In a rope hoist, drips and a slack rope must stay away from the electrics. This part encloses the drum and the rope's way out. Points are (u,v) in mm, u forward, v up.

- Drum: axis at (-179.5,297), 104 mm over rope and rims, 120 mm long. Its rope grooves are 1.5 mm deep and end 47.5 mm from mid-length.
- Side plates: 140 mm apart, each with a groove round the drum, 105.5 to 113.5 mm in diameter and 2 mm deep. One M6 screw enters through each at (-24,254).
- Sheet roof: underside level at v = 379 above the drum. From u = −140 it falls forward at 20° to v = 328 at u = −4.
- The 4 mm rope leaves the drum's top forward, nearly level, and goes out through the roof.
- A switch in the rope's room ends at v = 261. Its 5 mm cable leaves downward at u = −72, 62 mm to the right of mid-width, looking forward.
- Flame-retardant; 150 a year.

A slack rope must not climb out of its groove, so the wall has to lie closer than the groove is deep, 1.5 mm. The bore is 105.2 mm at mid-length, 0.6 mm over the rope, and draft opens this gap to 1.1 mm at the last groove and 1.35 mm at the ends. The tube's play in the plates can add or take 0.25 mm on one side, so the gap stays between 0.35 and 1.35 mm over all the grooves, which leaves 0.15 mm for the moulding's tolerance. With a 106 mm bore it could reach 1.75 mm at the last groove, and a slack turn there could climb out.

A slit tube with thin walls joined to it would waste stock if milled. It is moulded in flame-retardant ABS between two halves that meet at mid-length. Everything has 0.6° of draft from there to both ends, so the tool needs no slides. Only the cable's hole lies across the tool's draw, and is drilled afterwards.

The tube's ends stand in the plates' grooves. Its mouth, from 45° to 86°, lets the rope out. A 3.5 mm tray runs forward below the switch and turns up to the sloping roof. A fin above the drum closes the rear. At mid-length both stop 0.25 mm short of the sheet. The front boss takes heat-set M6 inserts in 8 mm holes, and the switch's cable has a 5.5 mm hole.

M6 inserts usually need 8 mm, and 7 mm holes would be too tight. The boss is 16 mm thick at mid-length, which leaves 3.3 mm of wall round the holes at its ends; a 14 mm boss would leave only 2.3 mm.

The moulding alone would let drips in the rope's room reach the electrics: it leaves 0.25 mm open at each side plate and round the cable, and up to 1 mm under the roof. Neutral-cure silicone closes all these gaps at assembly. The bead under the roof must be renewed whenever the sheet comes off.

CAD program (CadQuery, mm):

```python
"""Drum shroud."""

import math
import cadquery as cq

SWITCH_T = 16
SWITCH_CABLE = 5
HOIST_IN = 70
HOIST_BACK, HOIST_TOP = -140, 384
HOIST_BROW = 332  # height of the side plates at their front end, u = 0
SKIN_T, SKIN_IN = 2, 3
MODULE = 1.5
PINION_Z = 20
WHEEL_Z = 90
STAGE, TRAIN_ANGLE = MODULE * (PINION_Z + WHEEL_Z) / 2, 36
MOTOR_AT = (-313, 200)
DRUM_AT = (MOTOR_AT[0] + 2 * STAGE * math.cos(math.radians(TRAIN_ANGLE)), MOTOR_AT[1] + 2 * STAGE * math.sin(math.radians(TRAIN_ANGLE)))
SHROUD_BORE, SHROUD_WALL, SHROUD_SUNK, SHROUD_PLAY, SHROUD_MOUTH = 105.2, 3.9, 2, 0.25, (45, 86)  # the bore keeps a slack rope in its grooves
TRAY_V, TRAY_END, TRAY_T, SHROUD_SCREW, SHROUD_BOSS, SHROUD_DRAFT = 252, -4, 3.5, (-24, 254), 16, 0.6
SLACK_AT = (-72, 326)
CLEAR = {3: 3.4, 4: 4.5, 5: 5.5, 6: 6.6, 8: 9, 12: 13.5}  # clearance holes


def polar(r, angle, centre=(0, 0)):
    return centre[0] + r * math.cos(math.radians(angle)), centre[1] + r * math.sin(math.radians(angle))


def turn_at(a, b, c):
    """Degrees by which the way from a over b to c turns left."""
    u, v = cq.Vector(b[0] - a[0], b[1] - a[1]), cq.Vector(c[0] - b[0], c[1] - b[1])
    return math.degrees(math.atan2(u.cross(v).z, u.dot(v)))


def inset(points, by):
    """The corners moved to the left of their way, with their radii."""
    out = []
    for k, p in enumerate(points):
        before, after = points[k - 1], points[(k + 1) % len(points)]
        turn = turn_at(before, p, after)
        x, y = polar(by / math.cos(math.radians(turn / 2)), math.degrees(math.atan2(p[1] - before[1], p[0] - before[0])) + turn / 2 + 90, p)
        out.append((x, y, p[2] - math.copysign(1, turn) * by if len(p) > 2 else 0))
    return out


BROW_SLOPE = math.degrees(math.atan2(HOIST_TOP - HOIST_BROW, HOIST_BACK))  # of the hood, which is the sheet roof, seen from its front end
HOOD_FRONT = polar(SKIN_IN, BROW_SLOPE + 90, polar(2, BROW_SLOPE, (0, HOIST_BROW)))
SHROUD_D = SHROUD_BORE + 2 * SHROUD_WALL


def under_hood(u):
    """The point just under the hood's slope at u."""
    return u, on_hood(u)[1] - (SKIN_T + SHROUD_PLAY) / abs(math.cos(math.radians(BROW_SLOPE)))


def tray_outline(corners, z):
    """The tray's section on the level z, with its two bends rounded."""
    start, bend, front, top, inner, end = corners
    return (
        cq.Workplane("XY", origin=(0, 0, z))
        .moveTo(*start[:2])
        .lineTo(bend[0] - bend[2], bend[1])
        .tangentArcPoint((bend[0], bend[1] + bend[2]), relative=False)
        .lineTo(*front[:2])
        .lineTo(*top[:2])
        .lineTo(inner[0], inner[1] + inner[2])
        .tangentArcPoint((inner[0] - inner[2], inner[1]), relative=False)
        .lineTo(*end[:2])
        .close()
        .val()
    )


def fin_outline(corners, z):
    """The fin's section on the level z."""
    return cq.Wire.makePolygon([cq.Vector(x, y, z) for x, y, _ in corners], close=True)


def shroud_moulding():
    """A slit tube round the drum, let into both side plates; the rope leaves by its mouth into a room that tray and fin close against the hood. It is drafted from its middle to both ends."""
    half, (u, v) = HOIST_IN - SHROUD_PLAY, DRUM_AT  # silicone closes the gaps at the plates, the hood and the cable
    back, roof = TRAY_END - TRAY_T, HOIST_TOP - SKIN_IN - SKIN_T - SHROUD_PLAY
    long, slope, wall = half + SHROUD_SUNK, math.tan(math.radians(SHROUD_DRAFT)), SHROUD_BORE / 2 + 1
    root = u + math.sqrt(wall ** 2 - (v - TRAY_V - TRAY_T / 2) ** 2)  # the tray starts inside the tube's wall
    tray = [(root - 2, TRAY_V), (TRAY_END, TRAY_V, 2 * TRAY_T), under_hood(TRAY_END), under_hood(back), (back, TRAY_V + TRAY_T, TRAY_T), (root + 2, TRAY_V + TRAY_T)]
    fin = [(u - TRAY_T, v + wall), (u, v + wall), (u, roof), (u - TRAY_T, roof)]

    drum, screw = cq.Vector(*DRUM_AT, 0), cq.Vector(*SHROUD_SCREW, 0)
    tube = cq.Solid.makeCone(SHROUD_D / 2 + long * slope, SHROUD_D / 2, long, drum)
    bore = cq.Solid.makeCone(SHROUD_BORE / 2, SHROUD_BORE / 2 + long * slope, long, drum)
    mouth = (
        cq.Workplane("XY")
        .polyline([DRUM_AT, *[polar(SHROUD_D * 0.6, a, DRUM_AT) for a in SHROUD_MOUTH]])
        .close()
        .extrude(long, taper=-SHROUD_DRAFT)
    )
    body = cq.Workplane(obj=tube).cut(cq.Workplane(obj=bore)).cut(mouth)

    for corners, section in ((tray, tray_outline), (fin, fin_outline)):
        wires = [section(inset(corners, 0), 0), section(inset(corners, half * slope), half)]
        body = body.union(cq.Workplane(obj=cq.Solid.makeLoft(wires, True)))

    boss = cq.Solid.makeCone(SHROUD_BOSS / 2, SHROUD_BOSS / 2 - half * slope, half, screw)
    screw_hole = cq.Solid.makeCone(CLEAR[6] / 2 - half * slope, CLEAR[6] / 2, half, screw)
    body = body.union(cq.Workplane(obj=boss)).cut(cq.Workplane(obj=screw_hole))
    return body.mirror("XY", union=True)


def on_hood(u):
    """The point of the hood's slope at u."""
    return polar((u - HOOD_FRONT[0]) / math.cos(math.radians(BROW_SLOPE)), BROW_SLOPE, HOOD_FRONT)


cable_hole = (
    cq.Workplane("XZ", origin=(SLACK_AT[0], TRAY_V + TRAY_T, HOIST_IN - SWITCH_T / 2))
    .circle((SWITCH_CABLE + 0.5) / 2)
    .extrude(TRAY_T)
)
insert_hole = cq.Workplane("XY", origin=(*SHROUD_SCREW, HOIST_IN - SHROUD_PLAY)).circle(8 / 2).extrude(-13)  # for heat-set inserts

result = shroud_moulding().cut(cable_hole).cut(insert_hole).cut(insert_hole.mirror("XY"))
```
